The centre of this toy quadcopter glows: a tall clear cone covers a lamp board and lets two infrared receivers see out. Dimensions in mm, heights from the table, all on one vertical axis.

- Foot: four posts, diameter 2.2, on radius 9.0, tops at 24.9 and bevelled to 1.6. A collar of radius 10.5 surrounds the foot up to 25.7.
- Pod cover over the foot: underside at 26.1, with a hole of radius 9.4.
- Cage crown: a hole of radius 5.0 from 54.4 to 55.0, which widens above. The tip should show over the crown's top at 56.8, and stay within 60, the toy's whole height.
- Lamp board inside: 0.8 thick, 10.2 wide at height 20.2, tapering to 6.0 at 53.2.
- Receivers on both its faces, at height 41, work at 940 nm.
- Load: 50 N straight down on the tip, from a child's hand.
- Light weight matters. 200,000 a year.

It must be clear to the eye and to 940 nm, light, and tough under a hand. Clarified PP does this and fills a 0.75 mm wall. Injection moulding in polished steel, gated at the tip, pushes the air out to the parting at the hidden flange.

The flange has a radius of 10.4 mm and fills the 1.2 mm between the posts and the pod cover. That traps the cone without screws. From there the body tapers to a round tip at 60 mm. It passes the crown with about 0.7 mm of air at the narrowest place, so a push on the tip goes to the posts and not to the cage.

At the crown the wall's section is about 2π x 3.7 x 0.75 = 17 mm², so 50 N gives 3 MPa. On the post tops it is about 8 MPa.

Ten lengthwise facets catch the lamps' light and fade out under the crown. The inside follows them, so the wall stays even. The inner facets start 0.5 mm lower than the outer ones, at 27.1 instead of 27.6. If the inside and the outside stepped in at the same height, the wall would thin to about 0.4 mm at the facets' feet; this way it keeps over 0.7 mm. Two facets face the receivers squarely.

The part in FreeCAD (millimetres):

```python
"""Light cone."""

import FreeCAD as App
import Part
from FreeCAD import Vector

CHAMFER = 0.3  # half of it bevels the flange's lower edge
THIN = 0.75
COVER_R, COVER_SKIRT = 19.1, 1.05
COVER_UNDER = [(9.4, 26.1), (10.8, 26.1), (12.4, 25.5), (14.4, 24.0), (17.3, 23.55), (COVER_R - COVER_SKIRT, 23.0)]
CONE = [(9.3, 27.2), (9.1, 32), (8.6, 37), (7.7, 42), (6.5, 47), (5.2, 51.5), (4.1, 55), (3.2, 57.6), (1.9, 59.4), (0, 60)]
FACET_COUNT, FACET_FROM, FACET_LEAD = 10, 27.6, 0.5  # the inner facets start lower by the lead, or the wall would thin to 0.4 at their feet
FACET_SHARE = (0.96, 0.96, 0.96, 0.96, 0.96, 0.97, 1.02)  # of the cone's radius, row by row: the facets run out under the crown
CONE_WALL, CONE_FLANGE_R, CONE_Z = THIN, 10.4, 24.9


def around(shape, count=4, start=0):
    return [shape.rotated(Vector(0, 0, 0), Vector(0, 0, 1), start + 360 * k / count) for k in range(count)]


def cone_inside():
    """The cone's profile, one wall further in."""
    ways = [Vector(0, 1, 0), *[(Vector(*b) - Vector(*a)).normalize() for a, b in zip(CONE, CONE[2:])], Vector(-1, 0, 0)]
    return [(r - CONE_WALL * way.y, z + CONE_WALL * way.x) for (r, z), way in zip(CONE, ways)]


def profile_face(curve_points, line_points, **tangents):
    """A face in the XZ plane: a spline, closed by straight lines from its end back to its start."""
    curve = Part.BSplineCurve()
    curve.interpolate(Points=[Vector(r, 0, z) for r, z in curve_points], **tangents)
    back = [curve_points[-1], *line_points, curve_points[0]]
    lines = Part.makePolygon([Vector(r, 0, z) for r, z in back])
    return Part.Face(Part.Wire([curve.toShape(), *lines.Edges]))


def faceted(profile, foot, facets_from):
    """A cone of this profile on a foot, with its lengthwise facets; two of them face +y and -y, where the receivers look out."""
    flats = [(r * share, z) for (r, z), share in zip(profile, FACET_SHARE)]
    flats[0] = (flats[0][0], facets_from)
    side = profile_face(flats, [(CONE_FLANGE_R, flats[-1][1]), (CONE_FLANGE_R, facets_from - 1)])
    facet = side.extrude(Vector(0, -4, 0)).fuse(side.extrude(Vector(0, 4, 0))).removeSplitter()
    half = profile_face(
        profile,
        [(0, foot[-1][1]), *reversed(foot)],
        InitialTangent=Vector(-0.025, 0, 1),
        FinalTangent=Vector(-1, 0, 0),
    )
    cone = half.revolve(Vector(0, 0, 0), Vector(0, 0, 1), 360)
    return cone.cut(around(facet, FACET_COUNT, 90))


def make_light_cone():
    inside, top, r = cone_inside(), COVER_UNDER[0][1], CONE_FLANGE_R
    cone = faceted(CONE, [(CONE[0][0] + 0.02, top), (r - 0.02, top), (r, CONE_Z + CHAMFER / 2), (r - CHAMFER / 2, CONE_Z)], FACET_FROM)
    return cone.cut(faceted(inside, [(inside[0][0] + 0.05, CONE_Z)], FACET_FROM - FACET_LEAD))


result = make_light_cone()
Part.show(result)
```
